When the lever of our label gun is let go, this part turns the feed wheel by 45 degrees. On the next squeeze it swings back over one ratchet tooth.

Datum: the axle, x back, z up; widths are from the gun's middle plane. The lever's gear sector (module 1, 73 teeth, 20 degrees) is centred 45.5 mm away, 49 degrees above x. It sweeps 14 degrees, lies 11.2 to 14 mm out, and has a tooth on the centre line at rest. The wheel's ratchet pocket is free from 7.5 mm out to its mouth at 10.4. Its eight teeth stand between radii 13.5 and 12.6, and at rest one face is square to x at x = 9.35, below the axle. The case's pad is at 13.9.

The fixed axle is 5.5 mm thick at 7.7 mm out and tapers outward by 0.6 degrees a side. Play in the drive loses about 3 degrees. Torque reaches 280 Nmm. It runs dry, among paper dust. We need 200,000 a year.

The centre distance leaves a pitch radius of 45.5 - 36.5 = 9 mm, so the pinion has 18 teeth. The sector then swings it 14 x 73 / 18 = 56.8 degrees, 11.8 more than a step. Seven teeth cover that swing, so only seven are moulded.

Gear, hub and pawl are one acetal moulding. Acetal runs dry and makes a good spring: the pawl is a straight leaf, 1 mm thick, 3 mm wide and 15.3 mm long, lying in the wheel's pocket beside the gear. Passing a tooth lifts its tip 1.1 mm, a strain of 3 x 1 x 1.1 / (2 x 15.3^2) = 0.7 %. It pushes end-on, 9.1 mm below the axle, with 280 / 9.1 = 31 N, or 10 MPa. So thin a leaf would buckle before it crushed: fixed at its root, and with its tip held by friction on the tooth's square face, it bears 2 x pi^2 x 2800 x 0.25 / 15.3^2 = 59 N, nearly twice the push.

The leaf leads the teeth by 3 degrees, to make up the drive's play. The bore follows the axle's taper with 0.16 mm of clearance. A small dimple marks the tooth gap that belongs on the centre line.

The model, in CadQuery:

```python
"""Pawl gear. The origin is on the axle, 10.7 mm out from the gun's middle plane, where gear and pawl meet; y points inward."""

from math import acos, cos, degrees, pi, radians, sin, tan
import cadquery as cq


def polar(r, angle):
    return r * cos(radians(angle)), r * sin(radians(angle))


wall, fine_slope, play = 2, 0.6, 0.3
shell_half = 18
inside = shell_half - wall
module = 1
pinion_teeth = 18
backlash = 0.2
mesh_angle = 49
wheel_half = 10.4
hub_d = 9
layer = 3
wheel_axle_d = 6
axle_play = 0.08
pawl_lead = 3  # the pawl leads its teeth by the drive's play, so that it brings the wheel home against the strip's drag
leaf_root, leaf_tip, leaf_z, leaf_t = -6, 9.3, -9.1, 1


def side(level=0):
    """The side view, so far toward the viewer."""
    return cq.Workplane("XZ").workplane(offset=level)


def axle_bore(y):
    """The bore of what turns on the feed wheel's drafted axle, at this y from the gun's middle plane (outward is negative)."""
    return wheel_axle_d + 2 * axle_play - 2 * (inside - y) * tan(radians(fine_slope))


def gear_teeth(count, angles, thickness):
    """Involute teeth at these angles."""
    pitch = module * count / 2
    base, root, tip = pitch * cos(radians(20)), pitch - 1.25 * module, pitch + module
    involute = lambda r: tan(acos(base / r)) - acos(base / r)
    half = lambda r: degrees((pi * module - backlash) / (4 * pitch) + involute(pitch) - involute(r))
    low = max(base, root)
    teeth = side()
    for a in angles:
        left, right = [[polar(r, a + s * half(r)) for r in (low, pitch, tip)] for s in (1, -1)]
        teeth = (
            teeth.moveTo(*left[0])
            .threePointArc(left[1], left[2])
            .lineTo(*right[2])
            .threePointArc(right[1], right[0])
            .lineTo(*polar(root - 0.5, a - half(low)))
            .lineTo(*polar(root - 0.5, a + half(low)))
            .close()
        )
    return teeth.extrude(thickness)


def sprung_leaf(tip, thickness):
    # Hub, spoke and a straight leaf
    low, high = leaf_z - thickness / 2, leaf_z + thickness / 2
    corners = [(tip, high), (tip, low), (leaf_root - 2.6, low), (leaf_root - 2.6, -2.5), (-3, 1), (-1.5, -3.5), (leaf_root, -5.2), (leaf_root, high)]
    leaf = (
        side(-layer).polyline(corners).close().extrude(layer)
        .edges(cq.selectors.NearestToPointSelector((leaf_root - 2.6, layer / 2, low))).fillet(2.3)
        .edges(cq.selectors.NearestToPointSelector((leaf_root, layer / 2, high))).fillet(0.6)
    )
    return side(-layer).circle(hub_d / 2).extrude(layer).union(leaf)


# Swung by the lever's sector; its leaf drives the wheel
angles = [mesh_angle - pawl_lead + (k + 0.5) * 360 / pinion_teeth for k in range(-2, 5)]
root = module * (pinion_teeth / 2 - 1.25)
sector = (
    side()
    .lineTo(*polar(root, angles[0] - 8))
    .threePointArc(polar(root, angles[3]), polar(root, angles[-1] + 8))
    .close()
    .extrude(layer)
)
gear = (
    side().circle(hub_d / 2).extrude(layer)
    .union(sector)
    .union(gear_teeth(pinion_teeth, angles, layer))
    .union(sprung_leaf(leaf_tip, leaf_t))
)

bore_r = axle_bore(layer - wheel_half - play) / 2
bore = cq.Solid.makeCone(
    bore_r,
    bore_r - 2 * layer * tan(radians(fine_slope)),
    2 * layer,
    pnt=cq.Vector(0, layer, 0),
    dir=cq.Vector(0, -1, 0),
)
gear = gear.cut(cq.Workplane(obj=bore))

# timing mark: it faces the one on the lever's gear sector
mark = side(layer).moveTo(*polar(root - 1.2, mesh_angle - pawl_lead)).circle(0.5).extrude(-0.3)
gear = gear.cut(mark)

result = gear
```
